A cabinet of 32 kg rests on a hollow steel riser by a step in its back; cables run up through both. Design the plate between them. Positions are from the riser's front face and middle.

- The riser below is a U of 3 mm sheet, 320 mm wide outside, with sides running 66 mm back.
- Most of the cabinet hangs in front of the riser, its lower back 35 mm off; two brackets 365 mm below the step keep it from tipping.
- The cabinet's step has two M8 bolt holes 180 mm to each side, 5 mm back. Their nuts must be reached from outside the riser.
- It also has four 25 mm cable holes, 19 mm back, at -130, -65, 0 and 65 mm across. Their rubber grommets stand 3 mm below the step and are 27.4 mm across.
- A hood's front edge begins 67 mm back.
- The two bolts may have to carry the whole cabinet.
- One per product, 200 a year; indoors.

The bolts lie outside the riser, so a plain rectangle won't do. The plate covers the riser's 320 mm and has an ear on each side, reaching 194 mm from the middle. A nut under the ear clears the riser's wall by 11 mm, enough for a spanner.

Half the cabinet's weight is 157 N, acting 20 mm outside the wall. Each ear is 36 mm wide and 3 thick, so it sees 157 × 20 / 54 = 58 MPa. In 1.5 mm sheet it would be 233 MPa, right at the yield of S235.

The cable holes are 32 mm, so the grommets hang free in them and the cables never touch this plate's edge.

It is a flat laser-cut blank with no folds. The ears' outer corners are rounded 5 mm, as they stick out at the sides, and the inner ones 3 mm. The back edge stops at 66 mm, just short of the hood.

CAD program (FreeCAD, mm):

```python
"""Riser top."""

import FreeCAD as App
import Part
from FreeCAD import Vector

CLEAR = {3: 3.4, 4: 4.5, 5: 5.5, 6: 6.6, 8: 9, 10: 11, 24: 24.5}
TANK_W = 320
RISER_D, RISER_T, RISER_BOLT = 66, 3, (180, 5)
EAR_X, EAR_W = 194, 36
CABLE_HOLES, CABLE_HOLE_D = [(x, 19) for x in (-65, 0, 65, -130)], 25  # in, neutral and motors, out, signals
EDGE_BREAK, SHORT_EDGE = 0.3, 10  # on the cut edges of the outer panels
RISER_BOLTS = [(s * RISER_BOLT[0], RISER_BOLT[1]) for s in (-1, 1)]


def discs(diameter, at, height):
    return [Part.makeCylinder(diameter / 2, height, Vector(x, y, 0)) for x, y in at]


def upright_edges(shape, x, ys):
    """The upright edges at x and -x, at any of the given y."""
    return [
        e for e in shape.Edges
        if e.BoundBox.ZLength > RISER_T / 2
        and abs(abs(e.CenterOfMass.x) - x) < 0.01
        and any(abs(e.CenterOfMass.y - y) < 0.01 for y in ys)
    ]


def break_edges(panel):
    """Breaks a panel's cut edges on both sides. Round holes and short ends are drawn square"""
    edges = [e for e in panel.Edges if isinstance(e.Curve, Part.Line) and e.Length > SHORT_EDGE]
    return panel.makeChamfer(EDGE_BREAK, edges)


deburred = True

front, back = RISER_BOLT[1] - EAR_W / 2, RISER_BOLT[1] + EAR_W / 2
half = [(EAR_X, front), (EAR_X, back), (TANK_W / 2, back), (TANK_W / 2, RISER_D)]
points = [Vector(x, y, 0) for x, y in half + [(-x, y) for x, y in half[::-1]]]
top = Part.Face(Part.makePolygon(points + points[:1])).extrude(Vector(0, 0, RISER_T))
top = top.makeFillet(5, upright_edges(top, EAR_X, (front, back)))
top = top.makeFillet(3, upright_edges(top, TANK_W / 2, (back,)))
top = top.cut(discs(CLEAR[8], RISER_BOLTS, RISER_T) + discs(CABLE_HOLE_D + 7, CABLE_HOLES, RISER_T))
if deburred:
    top = break_edges(top)

result = top
Part.show(result)
```
